A gas regulator's bonnet has to be clamped on its body so hard that the metal diaphragm between them seals.

- Datum: the body's face under the diaphragm.
- Body: external thread M60 × 1.5 from 15 to 3 mm below, then a plain 58 mm rim up to 2 mm above.
- Bonnet: a 56 mm flange whose upper face is 7.5 mm above; a 37 mm tower rises from it. A vent hole in the tower starts 18.7 mm above and must stay open.
- As shipped, a pipe nut can slide to 36 mm from the axis.
- Clamping force is 12 kN, from 110 N m applied with a fitted socket, with the ring's thread and lip greased. Gas at 20.7 bar lifts the bonnet with 4.2 kN of that.
- A leak past the diaphragm's rim must be detectable from outside.
- It stays outside the gas, at −10 to 71 °C.
- 1,200 a year.

A threaded ring pulls evenly all round and lets the bonnet go down without turning on the foil. It is turned from hollow 303 bar, since it never meets the gas.

The ring is 64 mm across and 24.5 mm long. Ten millimetres of thread hold the body, and a 4 mm lip bears on the flange. The weakest section is the thread relief, with 2 mm of wall: 12,000 / 389 = 31 MPa. The lip is sheared at 12,000 / 709 = 17 MPa.

Two flats, 61.2 mm apart, take the socket. They begin above the thread relief, because over it they would leave only 0.6 mm of wall. Where they are, the wall is at least 1.4 mm.

The bore clears the flange by 0.2 mm all round. A 1.5 mm hole leads from that gap through one flat, so leaking helium comes out where a detector can find it.

The part in CadQuery (millimetres):

```python
"""Clamp ring, lip upward; z = 0 is its lower end, 13 mm below the brief's datum.

BODY_THREAD_END, RING_TOP and the names that end in _Z are heights from a level 25 mm below that datum.
"""

import cadquery as cq

EDGE = 0.3  # broken edges
LEAK_HOLE = 1.5
BODY_THREAD = 60
BODY_THREAD_END = 22
RIM_Z = 27
DIAPHRAGM = 56
RING, RING_Z, RING_TOP = 64, 12, 36.5
RING_LIP, RING_BORE, RING_RELIEF = 4, 58.4, 3.15
RING_AF = 61.2
RING_FLAT_Z = 26
RING_LEAK_Z = 30.5
TOWER = 37


def bore(d, depth):
    return cq.Workplane("XY").circle(d / 2).extrude(depth)


top = RING_TOP - RING_Z
ring = (
    cq.Workplane("XY")
    .circle(RING / 2)
    .extrude(top)
    .faces("<Z").edges().chamfer(0.6)
    .faces(">Z").edges().chamfer(1)
    .cut(bore(BODY_THREAD, BODY_THREAD_END - RING_Z + RING_RELIEF))
    .cut(bore(RING_BORE, RIM_Z + 0.5 - RING_Z))
    .cut(bore(DIAPHRAGM + 0.4, top - RING_LIP))
    .cut(bore(TOWER + 0.4, top))
)
ring = ring.edges("%CIRCLE").edges(cq.selectors.RadiusNthSelector(0)).chamfer(EDGE)

# spanner flats
flats = (
    cq.Workplane("XY", origin=(0, 0, RING_FLAT_Z - RING_Z))
    .pushPoints([((RING_AF + RING) / 2, 0), (-(RING_AF + RING) / 2, 0)])
    .rect(RING, RING)
    .extrude(RING)
)
leak_hole = (
    cq.Workplane("YZ", origin=(TOWER / 2 + 1, 0, RING_LEAK_Z - RING_Z))
    .circle(LEAK_HOLE / 2)
    .extrude(RING - (TOWER / 2 + 1))
)

result = ring.cut(flats).cut(leak_hole)
```
